In the rear left corner of a solvent cabinet's drum bay, an exhaust shaft leads up to a duct of 147 mm bore. Its front wall must let the bay's air in.

- Datum: the left wall's inner face, and the plane just above the sump's rim.
- The shaft is a folded U, open to the front. Its side walls' outer faces are at 0 and 239.5. It rises from 0 to the ceiling at 1,340 and also draws air through its open foot.
- The bay's rear wall begins at 239.5, behind this part, with M3 threads at 244.5 across and 262, 472, 682, 892 and 1,102 up.
- This part is also welded to the left wall, the shaft and the rear wall.
- Two vent fittings with 12 mm stems enter the shaft at 216.5 across, 774 and 828 up.
- Drums are opened at their tops, about 900 up.
- Suction is 25 to 125 Pa.
- NMP vapour strips paint.
- 40 a year.

This wall closes the shaft and decides where it draws air. It is a flat sheet of 1.5 mm 304 stainless, which NMP vapour doesn't harm. All its openings are laser-cut in one go, so the number of slots hardly matters to the work.

There are 28 upright slots of 66 x 9 mm in four rows of seven. Each has 577 mm², together 161 cm². The duct has 170 cm², and the open foot adds more, so the slots don't choke the flow. The two upper rows reach from 906 to 1,061 up, just above the drums' tops, where vapour escapes when a bung is opened. The two lower rows draw from below that level.

Between the two pairs of rows the sheet is left whole for the vent stems, which pass through holes of 12.2.

The sheet is 249.5 wide, so that it laps the rear wall by 10. Five holes of 3.4 in that lap take the M3 screws.

The part in build123d (millimetres):

```python
"""Plenum face, seen from the bay: x to the right, y up, z toward the viewer. The origin lies 41.5 to the left of the brief's datum and 290 below it."""

from build123d import *

BASE = 100
TUBE = 40
SKIN = 1.5
SHEET = 2
FLOOR = BASE + TUBE
LAP = 10  # the sheet laps the bay's rear wall by this much
SUMP_H = 148
SUMP_TOP = FLOOR + SUMP_H + SHEET
CEILING = 1630
PLENUM_X = 281
PLENUM_SLOTS = [(100 + 25 * i, z) for i in range(7) for z in (1318, 1229, 912, 822)]
PLENUM_SCREWS = [(PLENUM_X + LAP / 2, 552 + 210 * i) for i in range(5)]
VENT_TUBE_Z = (1118, 1064)
VENT_PORT_X = 258
Z = Vector(0, 0, 1)
CUT = Mode.SUBTRACT


def pins(d, places, z0, z1, mode=Mode.ADD):
    with BuildSketch(Plane.XY.offset(z0)) as sketch:
        with Locations(*places):
            Circle(d / 2)
    extrude(sketch.sketch, z1 - z0, dir=Z, mode=mode)


def holes(d, places, z0=-20, z1=20):
    pins(d, places, z0, z1, CUT)


def block(xs, ys, zs, mode=Mode.ADD):
    low, high = zip(*map(sorted, (xs, ys, zs)))
    with Locations(low):
        Box(*(b - a for a, b in zip(low, high)), align=Align.MIN, mode=mode)


def slots(length, w, places, angle=0):
    with BuildSketch() as sketch:
        with Locations(*places):
            SlotOverall(length, w, rotation=angle)
    extrude(sketch.sketch, 10, both=True, mode=CUT)


PIECES = {}
SS304 = "stainless steel 304"


def title(make):
    return make.__name__.removeprefix("make_").replace("_", " ").capitalize()


def listed(entry):
    def enter(make):
        PIECES[title(make)] = entry if "bought" in entry else {"folder": make.__name__.removeprefix("make_"), **entry}
        return make
    return enter


def made(material=SS304, finish="stainless", **more):
    return listed({"material": material, "finish": finish, **more})


@made()
def make_plenum_face():
    with BuildPart() as part:
        block((TUBE + SKIN, PLENUM_X + LAP), (SUMP_TOP, CEILING), (0, SKIN))
        slots(66, 9, PLENUM_SLOTS, 90)
        holes(3.4, PLENUM_SCREWS)
        holes(12.2, [(VENT_PORT_X, z) for z in VENT_TUBE_Z])
    return part.part


result = make_plenum_face()
```
